The gas spring that raises a forklift's tiller is anchored at its lower end by a pair of identical supports, 200 a year, standing on a round steel base 51 mm below the spring's pin. The spring's eye is 8 mm wide and turns on a hardened 8 mm pin, 20 mm long, which the supports must hold fast; with the tiller down the spring pushes with 800 N, 28° off the horizontal and towards the front. Space is short: a cable plug of 14.5 mm diameter stands on the base 17 mm ahead of the pin's axis, and screw heads of 10 mm diameter, which must stay reachable from above, sit 15.5 mm either side of the middle.

Each support is a small post that bends forwards, so I stand a flat plate on edge along the direction of the push: 5 mm S355, laser-cut, bevelled at the foot, tumbled and welded to the base.

The thickness comes from the space. With 0.5 mm of play beside the 8 mm eye, a plate runs from 4.5 to 9.5 mm from the middle, which leaves 1 mm to the screw heads and lets the 20 mm pin pass through both.

The plate is 19 mm wide, 9.5 behind the pin and 9.5 ahead. At 9.5 its corner misses the plug by 1.5 mm. Half of the push's horizontal part, 355 N, acts 51 mm up: 355 × 51 over 5 × 19² / 6 gives 60 MPa.

A square foot would leave no room for its weld: a fillet on the outer side would run under the screw heads, 1 mm away. So the foot's outer edge has a 4 mm bevel at 45°, and the weld that fills it is dressed flush. Over 4 mm instead of 5 the stress is 75 MPa, which S355 bears easily. Both bevels must face outwards; as the pin sits in the middle of the plate's width, the two stay identical, and one is simply turned round.

The top is rounded about the pin. The 7.98 mm holes are reamed in line after welding, so the pin presses in straight.

The model, in build123d:

```python
"""Spring lug, drawn flat: x points to the front and y up, from the tiller's pivot, which lies 17 mm ahead of the spring's pin and 11 mm above it."""

import math
from build123d import *

PIN_GRIP = 0.02
PIVOT_Z = 642
COLUMN_TOP = 568
BASE_T = 12
STRUT_FOOT = (-17, -11)
TILLER_PIN_D = 8
SPRING_LUG_T = 5
SPRING_LUG_BEVEL = 4  # at the foot, on the outer face; the weld fills it and is dressed flush
TILLER_PIN_HOLE = TILLER_PIN_D - PIN_GRIP


def sin(degrees):
    return math.sin(math.radians(degrees))


def tan(degrees):
    return math.tan(math.radians(degrees))


def outline(*corners):
    """A closed profile through corners (x, y), or (x, y, radius) where they are rounded."""
    runs = []
    for before, corner, after in zip(corners[-1:] + corners[:-1], corners, corners[1:] + corners[:1]):
        point, radius = Vector(*corner[:2]), sum(corner[2:])
        back, on = (Vector(*before[:2]) - point).normalized(), (Vector(*after[:2]) - point).normalized()
        half = back.get_angle(on) / 2
        crown = point + (back + on).normalized() * radius * (1 / sin(half) - 1) if radius else point
        runs.append([point + back * radius / tan(half), crown, point + on * radius / tan(half)] if radius else [point])
    with BuildSketch() as profile:
        with BuildLine():
            for run, following in zip(runs, runs[1:] + runs[:1]):
                if len(run) == 3:
                    ThreePointArc(*run)
                if (following[0] - run[-1]).length > 1e-6:
                    Line(run[-1], following[0])
        make_face()
    return profile.sketch


def pierce(d, spots):
    """Holes right through a plate that lies on XY."""
    with Locations(*spots):
        Hole(d / 2)


BASE_TOP = COLUMN_TOP + BASE_T - PIVOT_Z  # from the pivot

y, z = STRUT_FOOT
with BuildPart() as lug:
    extrude(outline((y - 9.5, BASE_TOP), (y + 9.5, BASE_TOP), (y + 9.5, z + 9.5, 9.5), (y - 9.5, z + 9.5, 9.5)), amount=SPRING_LUG_T)  # turned round, it serves on the other side
    pierce(TILLER_PIN_HOLE, [STRUT_FOOT])
    chamfer(lug.faces().sort_by(Axis.Z)[-1].edges().sort_by(Axis.Y)[0], SPRING_LUG_BEVEL)

result = lug.part
```
